A welding robot's wrist has a servo motor standing out of its housing, and this part closes the housing over it against dust, splashes and spatter; 1,500 are needed a year. Measured from the tool axis at the housing's flat rim, the seat is 82 mm wide and runs from 14 to 59 mm off the axis, with a 0.5 mm gasket on it and two M4 tapped holes 34 mm off the axis and 34 mm to each side; the motor is centred 36 mm off the axis and rises 28 mm above the rim, 38 mm square for the first 9 mm and 35 mm across above that. A torch cable in a 24 mm way runs along the tool axis, the arm that carries the wrist has its face 60 mm from that axis, and the wrist swings about a line 28 mm below the rim, with the forearm's end 104 mm from that line. A steel hub, 72 mm across and centred on that line, is bolted to the housing after the cap is on; its face lies 59 mm from the tool axis, and it stands 8 mm above the rim.

The cap carries no load, but it has to fit between the torch cable and the arm. I mould it in PC-ABS, which stands knocks and needs no paint.

Its rim is 82 x 44.5 mm and follows the seat on every side but the arm's. On the cable side there are only 3 mm between the seat's edge and the motor, so the wall is 2 mm and leaves about 0.8 mm of air at the tightest place. The cap is 31.5 mm high. Less the wall and with the gasket under it, that leaves 2 mm over the motor.

Toward the arm the seat's edge and the hub's face both lie 59 mm off the tool axis, and the cap can shift by 0.25 mm on its screws. A rim that followed the seat there would have no gap, and could stand 0.25 mm in the hub's way. So that long face is set back by 0.5 mm, to 58.5 mm at the rim, which leaves 0.25 mm when the cap has shifted toward the hub. With the cap in the middle of its play, the motor still has 1.3 mm of air on that side.

Above the first 12 mm the two ends slope in, from 78 to 56 mm across, because the motor needs no more width there. The top corners swing at a radius of about 66 mm, well inside the 104 mm. The long faces lean by 1.4 degrees for release.

The two screws stand in 8.5 mm wells that run out through the sloping ends, so a straight key reaches them. Each head bears on a 3 mm floor close to the gasket, and the clamping force doesn't bend the shell.

The model, in FreeCAD:

```python
"""Wrist cap. z runs up the tool axis from the line that the wrist swings about, so the housing's rim is at z = 28; y points to the arm."""

import FreeCAD as App
import Part
from FreeCAD import Vector
import math


def both(points):
    """Half an outline, followed by its mirror image about the second axis."""
    return [*points, *((-u, *rest) for u, *rest in reversed(points))]


CLEAR = {4: 4.5}
CAP_HEAD = {4: (7, 3)}  # ISO 4762: across, key
WRIST = dict(top=28, half=42, near=14, far=59, cap=59.5, screws=[(-34, 34), (34, 34)])
HUB_GAP = 0.5  # between the cap's rim and the face of the hub, which is flush with the seat's edge
NEAR_RADIUS, FAR_RADIUS = 13, 7


def wrist_cap_outline(half, lean, level, wall=0):
    """The cap's outline with rounded corners, moved inward by the wall."""
    x = half - wall
    near = WRIST["near"] + lean + wall
    far = WRIST["far"] - HUB_GAP - lean - wall
    a, b = NEAR_RADIUS - wall, FAR_RADIUS - wall
    s = math.sqrt(0.5)
    # first, middle and last point of each corner
    half_outline = [
        (x - a, near, level), (x - a + a * s, near + a - a * s, level), (x, near + a, level),
        (x, far - b, level), (x - b + b * s, far - b + b * s, level), (x - b, far, level),
    ]
    points = [Vector(*p) for p in both(half_outline)]
    edges = []
    for k in range(0, 12, 3):
        edges.append(Part.Arc(*points[k:k + 3]).toShape())
        edges.append(Part.LineSegment(points[k + 2], points[(k + 3) % 12]).toShape())
    return Part.Wire(edges)


def round_top(solid, level, r):
    edges = [e for e in solid.Edges if all(abs(v.Z - level) < 1e-4 for v in e.Vertexes)]
    return solid.makeFillet(r, edges)


def wells(rim, points, m, high, floor=3):
    """Screw wells that rise from the rim: the recesses, the bosses round them, and the holes."""
    d = CAP_HEAD[m][0] + 1.5

    def cone(low, across, slope):
        return [Part.makeCone(across / 2, (across + slope * high) / 2, high - low, Vector(x, y, rim + low)) for x, y in points]

    holes = [Part.makeCylinder(CLEAR[m] / 2, floor + 2, Vector(x, y, rim - 1)) for x, y in points]
    return cone(floor, d, 0.04), cone(0, d + 4, 0.04), holes


def flat_side(points):
    corners = [Vector(*p) for p in both(points)]
    return Part.Face(Part.makePolygon(corners + corners[:1]))


top, cap = WRIST["top"], WRIST["cap"]
rows = [(z, half, 0.025 * (z - top)) for z, half in [(top, WRIST["half"] - 1), (top + 12, WRIST["half"] - 3), (cap, 28)]]

# Outer form: the near and far sides are single planes over the full height
sections = [wrist_cap_outline(half, lean, z) for z, half, lean in rows]
faces = [f for f in Part.makeLoft(sections, False, True).Faces if abs(f.CenterOfMass.x) > 1]
faces.append(flat_side([(half - NEAR_RADIUS, WRIST["near"] + lean, z) for z, half, lean in rows]))
faces.append(flat_side([(half - FAR_RADIUS, WRIST["far"] - HUB_GAP - lean, z) for z, half, lean in rows]))
faces += [Part.Face(sections[0]), Part.Face(sections[-1])]
skin = Part.Compound(faces)
skin.sewShape()
form = round_top(Part.Solid(skin.Shells[0]), cap, 3)

# Room inside, open at the rim
wall = 2
levels = [top - 1, top + 12, cap - wall]
room = Part.makeLoft([wrist_cap_outline(half, lean, level, wall) for level, (_, half, lean) in zip(levels, rows)], True, True)
room = round_top(room, cap - wall, 1)

recesses, bosses, ways = wells(top, WRIST["screws"], 4, 36)
result = form.cut(recesses).cut(room.cut(bosses)).cut(ways).removeSplitter()
Part.show(result)
```
